Design the lid of a small number-ring counter inside a pipette handle. It keeps the rings and pinions in place and anchors the click spring.

All heights are from the top face of the uppermost ring (z = 0, 17.3 mm across), which needs about 0.3 mm of end play.
- A handle ledge stops the lid at z = 6.7. The room under it spans x = -11.9 to 15.7, with flat sides at y = ±9.2 near the axle that must stop the lid from turning. Its front is rounded at a radius of 9.5 about x = -2.4, y = ±0.5, and its back corners at 3.5.
- The ring's hub, 10 across, rises to z = 5.7, and a spindle runs on up through it.
- The pinion axle, 1.5 across, stands at x = 11.25 and ends at z = 3.5. The pinion's 3.6 hub ends at z = -0.1.
- The click spring is a C, 12.6 across and 4.9 high, round the hub. Its arms spread 0.46 a side. Its T-shaped key has a 1.6 stem and a 1.2 x 4.4 bar centred at x = -9.3, and passes on about 20 N mm.

Yearly need: 20,000.

The lid does four jobs in a space 6.7 mm high, so I make it one acetal moulding, 6.4 mm tall. The remaining 0.3 mm is the ring's end play.

A 1.5 mm plate fills the handle's room to within 0.08 mm at the flat sides, which keys it. A round skirt reaches down to the ring. Its bore is 14.9 mm at the mouth, so the spring's arms can spread. The plate's hole is 10.4 mm, 0.2 mm clear of the hub all round.

At the front, a block carries a T-shaped slot with 0.1 mm of clearance, open from below so that the lid goes on over the spring's key during assembly. At the back, a boss holds the axle in a blind hole 3.5 mm deep, and its end face limits the pinions. Skirt, slot and hole all face the same way, so one core half forms them without slides.

The model, in build123d:

```python
"""Counter cap. Keyed in the handle; shuts in the rings, the click spring and the pinions' axle.

The model's z = 0 is the skirt's lower end, 0.3 mm above the uppermost ring's top face. Constants ending in _Z count from the handle's foot.
"""

import math
from build123d import *

DRAFT = 0.6
PLAY = 0.2                      # running room between mouldings
COUNTER_FRONT = -12.4
BAY_X = 16.2
BAY_HALF = 9.7
COUNTER_TOP_Z = 46
MODULE = 0.8
RING_TEETH = 20
PINION_TEETH = 8
AXLE_X = MODULE * (RING_TEETH + PINION_TEETH) / 2 + 0.05      # room for the pinions' locking teeth
DRUM_R = MODULE * (RING_TEETH / 2 + 0.8)
CARRY_T, LOCK_T, BAND_T, GEAR_T, END_PLAY = 1.1, 1.2, 3.3, 1.1, 0.3
COLLAR_T = 0.2                  # a driven ring carries the next on a collar, so that their teeth pass clear
DRUM_T, DRIVEN_T = LOCK_T + BAND_T, GEAR_T + COLLAR_T
RING_PITCH = CARRY_T + DRUM_T + GEAR_T
TENS_Z = 27
UNITS_Z = TENS_Z + RING_PITCH
PINION_Z, AXLE_D, AXLE_L = TENS_Z - DRIVEN_T + 0.1, 1.5, 20
AXLE_Z = PINION_Z - 3
SKIRT_Z, PLATE_T = UNITS_Z + CARRY_T + DRUM_T + END_PLAY, 1.5
HUB_R = 5
CLICK_TAB, TEE_X, TEE_T, TEE_W = 1.6, -9.3, 1.2, 4.4
ON_BASE = (Align.CENTER, Align.CENTER, Align.MIN)
SLOPE = math.tan(math.radians(DRAFT))


def turned(*points):
    """A solid of revolution about z from (radius, height) points."""
    with BuildPart() as part:
        with BuildSketch(Plane.XZ):
            Polygon(*points, align=None)
        revolve(axis=Axis.Z)
    return part.part


def d_shape(front, back, half, front_r, back_r):
    """A plan from x = front to back with its own corner radius at each end."""
    with BuildSketch() as plan:
        with Locations(((front + back) / 2, 0)):
            Rectangle(back - front, 2 * half)
        for x, radius in ((front, front_r), (back, back_r)):
            if radius:
                fillet([v for v in plan.vertices() if abs(v.X - x) < 1e-6], radius)
    return plan.sketch


def drafted(plan, z0, z1, taper=DRAFT):
    """The plan at z0, narrowing toward z1."""
    with BuildPart() as part:
        with BuildSketch(Plane(origin=(0, 0, z0), x_dir=(1, 0, 0), z_dir=(0, 0, z1 - z0))):
            add(plan)
        extrude(amount=abs(z1 - z0), taper=taper)
    return part.part


def click_key(gap=0.0):
    """The T that locates the click spring in the counter cap."""
    with BuildSketch() as key:
        add(d_shape(TEE_X, -HUB_R, CLICK_TAB / 2 + gap, 0, 0))
        with Locations((TEE_X, 0)):
            Rectangle(TEE_T + 2 * gap, TEE_W + 2 * gap)
    return key.sketch


top, bore = COUNTER_TOP_Z - SKIRT_Z, DRUM_R - 1.2
plate = top - PLATE_T
with BuildPart() as part:
    add(turned((0, 0), (DRUM_R - 0.1, 0), (DRUM_R, top), (0, top)))
    add(drafted(d_shape(COUNTER_FRONT + 0.65, BAY_X - 0.7, BAY_HALF - COUNTER_TOP_Z * SLOPE - 0.08, 8.5, 3.5), plate, top, 0))
    add(drafted(d_shape(TEE_X - 1.9, -7, TEE_W / 2 + 1.2, 1, 0), plate, 0))
    add(drafted(d_shape(7, AXLE_X + 1.9, 1.9, 0, 1.85), plate, 0))
    add(turned((0, 0), (bore, 0), (bore - 0.1, plate), (HUB_R + PLAY, plate), (HUB_R + PLAY, top), (0, top)), mode=Mode.SUBTRACT)
    fillet(part.edges().filter_by(GeomType.CIRCLE).filter_by(lambda e: math.isclose(e.radius, bore - 0.1)), 0.5)
    add(drafted(click_key(PLAY / 2), 0, plate), mode=Mode.SUBTRACT)
    with Locations((AXLE_X, 0)):
        Cone(AXLE_D / 2 + 0.08, AXLE_D / 2 + 0.03, AXLE_Z + AXLE_L + END_PLAY - SKIRT_Z, align=ON_BASE, mode=Mode.SUBTRACT)

result = part.part
```
